Design the piece that stops a dial gauge's spindle from turning. Take x to the right and y along the spindle from the dial's centre, and z forward from the spindle's axis. A 2.0 mm pin points along +x from the spindle, ends at x = 10.5, and travels from y = -5 to +5.5 at z = 0. A return spring 2.6 mm across lies round x = 7.5. The case offers a flat seat facing backwards at z = -3.4, in a pocket 13.2 mm wide from x = 19.5 to 24.5, with M2 threads at (21, ±4). A cover closes the case at z = -6. In front, a plate lies at z = 3, and two screw heads leave 18.6 mm free between them in y. The pin's side force stays below a few newtons. The pin must slide freely with little twist, and must not strike the guide at either end. 8,000 a year.

The pin moves in one plane and the seat lies in another, so an angle bent from one strip joins them. I stamp it from 0.8 mm C260 brass, which bends well and runs quietly against a steel pin.

The upright's near face is at x = 9.5, 0.7 mm clear of the spring, and the pin passes right through it. The slot is 2.1 mm wide, so the spindle can twist only about 0.3° either way. Its 14.6 mm length leaves 1.3 and 0.8 mm beyond the pin at the ends of travel.

The upright is 17.5 mm wide to keep 1.45 mm of metal at the slot's ends, and stops at z = 2.4, below the plate. The foot narrows to 12.8 mm to enter the pocket. Two 2.2 mm holes take the screws, whose 1.6 mm heads end 0.2 mm short of the cover. The bend starts 1.5 mm from the slot, so forming does not pull it out of shape.

CAD program (OpenSCAD, mm):

```openscad
// Guide. The slot keeps the spindle from turning; the pin meets neither of its ends.

$fn = 96;
eps = 0.01;

SCREW_HOLE = 2.2;
GUIDE_X = 9.5;
GUIDE_Z = -3.4;
GUIDE_TOP = 2.4;
GUIDE_W = 17.5;
GUIDE_T = 0.8;
FOOT_X = 23.4;
FOOT_W = 12.8;
SLOT_L = 14.6;
SLOT_W = 2.1;
GUIDE_SCREWS = [[21, -4], [21, 4]];
CASE_BACK = -6;

FOOT_R = 2.2;    // corners at the end of the foot
CORNER_R = 1;    // all other corners

middle = GUIDE_X + GUIDE_T / 2;
foot_bottom = GUIDE_Z - GUIDE_T;

// Half of the wide part; its slope meets the foot at GUIDE_X + 6 and runs on inside it
side = [
    [GUIDE_X - 2, GUIDE_W / 2],
    [GUIDE_X + 4, GUIDE_W / 2],
    [GUIDE_X + 8, FOOT_W - GUIDE_W / 2]
];

module rounded(r) {
    offset(r = r) offset(delta = -r) children();
}

// The flat outline, about the X axis
module outline() {
    offset(r = -CORNER_R) offset(delta = CORNER_R) {
        rounded(CORNER_R)
            polygon(concat(
                [for (p = side) [p[0], -p[1]]],
                [for (i = [len(side) - 1 : -1 : 0]) side[i]]
            ));
        rounded(FOOT_R)
            translate([GUIDE_X, -FOOT_W / 2])
                square([FOOT_X - GUIDE_X, FOOT_W]);
    }
}

function bend(r, from, to, steps = $fn / 4) = [
    for (i = [0 : steps])
        let (a = from + (to - from) * i / steps)
            [GUIDE_X + 2 * GUIDE_T + r * cos(a), GUIDE_Z + GUIDE_T + r * sin(a)]
];

// The bent strip, with an inner radius of its own thickness
module strip() {
    rotate([90, 0, 0])
        linear_extrude(GUIDE_W + 2 * eps, center = true)
            polygon(concat(
                [[GUIDE_X, GUIDE_TOP]],
                bend(2 * GUIDE_T, 180, 270),
                [[FOOT_X + eps, foot_bottom], [FOOT_X + eps, GUIDE_Z]],
                bend(GUIDE_T, 270, 180),
                [[GUIDE_X + GUIDE_T, GUIDE_TOP]]
            ));
}

// What the rounding takes off a top corner of the strip
module top_corner() {
    translate([middle, GUIDE_W / 2 - CORNER_R, GUIDE_TOP - CORNER_R])
        rotate([90, 0, 90])
            linear_extrude(2 * GUIDE_T, center = true)
                difference() {
                    square(CORNER_R + 2 * eps);
                    circle(r = CORNER_R);
                }
}

module slot() {
    hull()
        for (y = [-1, 1] * (SLOT_L - SLOT_W) / 2)
            translate([middle, y, 0])
                rotate([0, 90, 0])
                    cylinder(d = SLOT_W, h = 2 * GUIDE_T, center = true);
}

module screws() {
    for (p = GUIDE_SCREWS)
        translate([p[0], p[1], CASE_BACK])
            cylinder(d = SCREW_HOLE, h = -CASE_BACK);
}

difference() {
    intersection() {
        strip();
        linear_extrude(-2 * CASE_BACK, center = true) outline();
    }
    top_corner();
    mirror([0, 1, 0]) top_corner();
    slot();
    screws();
}
```
